We need the body of a small air gripper for sprues, 1,500 a year. Measure depths from the lower face of its clamp, which takes a 10 mm round, 15 mm deep.

- Bracket: two M4 screws 16 mm apart, and an M5 on the centre line 20 mm below them.
- Air, up to 8 bar: M5 x 0.8 fitting at the clamped end or the front, where 9 mm across is enough. An M5 plug, its head 9 mm across and 1.5 mm thick, shuts the port not in use.
- Two 11.9 mm pistons with 12 mm lip seals lie back to back, crosswise at depth 14. Air enters between them. Their skirts travel out to 13.1 mm from centre, their seals to 9.
- Two jaws, 8 mm thick, swing on 3 m6 x 15 dowels at depth 29, 10.5 mm either side of centre. Open, their tails stop 10.5 mm from centre, near depth 21. Past centre, their heels stop at depth 39.1. Below the pivots they need all room beyond 1.8 mm from centre.
- A 6 mm spring crosses at depth 34.8.

Thickness: 18 mm at most.

The bracket screws fix the layout. With the M4 holes at depth 4 and the M5 hole at 24, a 12 mm bore at depth 14 keeps walls of 1.85 and 1.25 mm.

I use 6061-T6, which is light and anodises well. The blank is turned to 30 mm with its 10 mm shank, then milled to 15 mm thick, which leaves 1.5 mm beside the bore. The bore is reamed right through, so it guides both skirts over their whole stroke.

Slots 8.2 mm wide give the jaws 0.2 mm of side play between 3.4 mm cheeks, which hold the dowels in 2.98 mm press seats. The slot floors at 10.5 mm stop the tails. A 30 degree ramp leads each seal past the floor's edge at assembly.

The web is 9 mm wide round the M5 hole and 3.6 mm below the pivots. Its end stops the heels, and a 7.4 mm hole passes the spring. A 2.5 mm passage joins both ports to the bore.

The part in build123d (millimetres):

```python
"""Body."""

from math import radians, tan
from build123d import *

BODY_D, BODY_L, BODY_T = 30, 42, 15
SHOULDER_CHAMFER = 1
NOSE_FLAT_D, NOSE_ANGLE, NOSE_R = 14, 20, 2
SHANK_D, SHANK_L = 10, 15  # for the 10 mm clamps of end-of-arm tooling
SHANK_CHAMFER, SHANK_ROOT_R = 0.5, 0.5
EDGE_BREAK = 0.2
LEAD_IN = 0.3  # wherever a pin or the spring goes in or on
CORNER_HOLE_D, CORNER_HOLE_PITCH, CORNER_HOLE_DEPTH = 4.3, 16, 4  # ISO 273 fine clearance for M4
CENTRE_HOLE_D, CENTRE_HOLE_DEPTH = 5.5, 24  # ISO 273 medium clearance for M5
BORE_D, BORE_DEPTH = 12, 14  # reamed H7 from side to side, so that it guides the pistons over their whole stroke
MOUTH_CHAMFER = 0.3
RAMP_D, RAMP_DROP, RAMP_ANGLE = 10, 1.4, 30  # countersink below the bore's axis, which leads a seal past the slot's floor
SLOT_W, SLOT_CORNER_R = 8.2, 2.6  # the jaws' side play and the slots' corners
FLOOR_X, FLOOR_END_DEPTH = 10.5, 21.2  # slot floors round the bore, on which the open tails lie
WEB_X, WEB_END_DEPTH = 4.5, 39.1  # web that carries the centre hole and stops the heels
THIN_WEB_X = 1.8  # below the pivots it narrows, to clear the jaws' necks
SPRING_HOLE_D, SPRING_HOLE_DEPTH = 7.4, 34.6  # 0.4 or more clear of the spring in every position
PORT_D, PORT_PITCH = 5, 0.8
PORT_CORE_D = PORT_D - PORT_PITCH
SHANK_THREAD_L, SHANK_CORE_L = 6, 8.5
FRONT_PORT_DEPTH, SPOT_FACE_D = 5, 9.2
FRONT_THREAD_L, FRONT_CORE_L = 6.2, 8.6  # from the spot face
PASSAGE_D = 2.5  # joins both ports to the middle of the bore
DRILL_POINT = 140  # floors of the blind holes
PIVOT_X, PIVOT_DEPTH = 10.5, 29
PIN_SEAT_D = 2.98
PLUG_HEAD_L = 1.5
SPOT_FACE_Y = PLUG_HEAD_L - BODY_T / 2
NOSE_RISE = (BODY_D - NOSE_FLAT_D) / 2 * tan(radians(NOSE_ANGLE))
RAMP_L = RAMP_D / 2 / tan(radians(RAMP_ANGLE))
THROUGH_HOLES = {  # diameter: places (x, z)
    CORNER_HOLE_D: [(side * CORNER_HOLE_PITCH / 2, -CORNER_HOLE_DEPTH) for side in (-1, 1)],
    CENTRE_HOLE_D: [(0, -CENTRE_HOLE_DEPTH)],
    PIN_SEAT_D: [(side * PIVOT_X, -PIVOT_DEPTH) for side in (-1, 1)],
}


def point_length(d):
    """Length of a drill's point."""
    return d / 2 / tan(radians(DRILL_POINT / 2))


def hole_chamfer(d):
    """The pin seats have a lead-in; the mounting holes are only deburred."""
    return LEAD_IN if d == PIN_SEAT_D else EDGE_BREAK


def port_section(plane, thread_l, core_l):
    """Half section of a tapped port that runs from the plane's origin along its -y."""
    with BuildSketch(plane) as section:
        Polygon((0, 0), (0, -core_l - point_length(PORT_CORE_D)), (PORT_CORE_D / 2, -core_l), (PORT_CORE_D / 2, -thread_l),
                (PORT_D / 2, -thread_l), (PORT_D / 2, -EDGE_BREAK), (PORT_D / 2 + EDGE_BREAK, 0), align=None)
    return section.sketch


with BuildPart() as body:
    # Turned blank: nose, barrel and shank
    with BuildSketch(Plane.XZ) as blank:
        Polygon((0, -BODY_L), (NOSE_FLAT_D / 2, -BODY_L), (BODY_D / 2, NOSE_RISE - BODY_L), (BODY_D / 2, 0),
                (SHANK_D / 2, 0), (SHANK_D / 2, SHANK_L), (0, SHANK_L), align=None)
        fillet(blank.vertices().sort_by_distance((BODY_D / 2, NOSE_RISE - BODY_L))[0], NOSE_R)
        fillet(blank.vertices().sort_by_distance((SHANK_D / 2, 0))[0], SHANK_ROOT_R)
        chamfer(blank.vertices().sort_by_distance((BODY_D / 2, 0))[0], SHOULDER_CHAMFER)
        chamfer(blank.vertices().sort_by_distance((SHANK_D / 2, SHANK_L))[0], SHANK_CHAMFER)
    revolve(axis=Axis.Z)

    # Front and back flats
    Box(2 * BODY_D, BODY_T, 3 * BODY_L, mode=Mode.INTERSECT)
    chamfer(body.faces().filter_by(Axis.Y).edges(), EDGE_BREAK)

    # Cylinder bore, chamfered round both mouths
    with BuildSketch(Plane.YZ):
        with Locations((0, -BORE_DEPTH)):
            Circle(BORE_D / 2)
    extrude(amount=BODY_D, both=True, mode=Mode.SUBTRACT)
    chamfer(body.edges(Select.NEW).filter_by(GeomType.BSPLINE), MOUTH_CHAMFER)

    # Jaw slots: shallow for the tails, deep for the hubs, deeper for the necks, and open across the nose
    for side in (1, -1):
        for floor, start in ((FLOOR_X, BORE_DEPTH), (WEB_X, FLOOR_END_DEPTH), (THIN_WEB_X, PIVOT_DEPTH)):
            with BuildSketch(Plane.YZ.offset(side * floor)):
                with Locations((0, -start)):
                    RectangleRounded(SLOT_W, BODY_L, SLOT_CORNER_R, align=(Align.CENTER, Align.MAX))
            extrude(amount=side * BODY_D / 2, mode=Mode.SUBTRACT)
    with Locations((0, 0, -WEB_END_DEPTH)):
        Box(BODY_D, SLOT_W, BODY_L, align=(Align.CENTER, Align.CENTER, Align.MAX), mode=Mode.SUBTRACT)

    # Ramps for the seals, where the slots' floors meet the bore
    with Locations(*(Plane((side * FLOOR_X, 0, -BORE_DEPTH - RAMP_DROP), z_dir=(-side, 0, 0)) for side in (1, -1))):
        Cone(RAMP_D / 2, 0, RAMP_L, align=(Align.CENTER, Align.CENTER, Align.MIN), mode=Mode.SUBTRACT)

    # Spring hole through the web
    for side in (1, -1):
        with Locations(Plane((side * THIN_WEB_X, 0, -SPRING_HOLE_DEPTH), z_dir=(-side, 0, 0))):
            Cylinder(SPRING_HOLE_D / 2, 2 * THIN_WEB_X, align=(Align.CENTER, Align.CENTER, Align.MIN), mode=Mode.SUBTRACT)
            Cone(SPRING_HOLE_D / 2 + LEAD_IN, SPRING_HOLE_D / 2, LEAD_IN, align=(Align.CENTER, Align.CENTER, Align.MIN), mode=Mode.SUBTRACT)

    # Mounting holes and pin seats, chamfered on both faces
    for face in (Plane.XZ.offset(BODY_T / 2), Plane.XZ.rotated((0, 0, 180)).offset(BODY_T / 2)):
        for d, places in THROUGH_HOLES.items():
            with Locations(face), Locations(*places):
                CounterSinkHole(d / 2, d / 2 + hole_chamfer(d), counter_sink_angle=90)

    # Air: shank port, front port in its spot face, and the passage to the bore
    revolve(port_section(Plane.XZ.shift_origin((0, 0, SHANK_L)), SHANK_THREAD_L, SHANK_CORE_L), Axis.Z, mode=Mode.SUBTRACT)
    front = Plane((0, SPOT_FACE_Y, -FRONT_PORT_DEPTH), x_dir=(1, 0, 0), z_dir=(0, 0, -1))
    revolve(port_section(front, FRONT_THREAD_L, FRONT_CORE_L), Axis(front.origin, front.y_dir), mode=Mode.SUBTRACT)
    with BuildSketch(Plane.XZ.offset(BODY_T / 2)):
        with Locations((0, -FRONT_PORT_DEPTH)):
            Circle(SPOT_FACE_D / 2)
    extrude(amount=-PLUG_HEAD_L, mode=Mode.SUBTRACT)
    with BuildSketch(Plane.XY.offset(SHANK_L)):
        Circle(PASSAGE_D / 2)
    extrude(amount=-SHANK_L - BORE_DEPTH, mode=Mode.SUBTRACT)

result = body.part
```
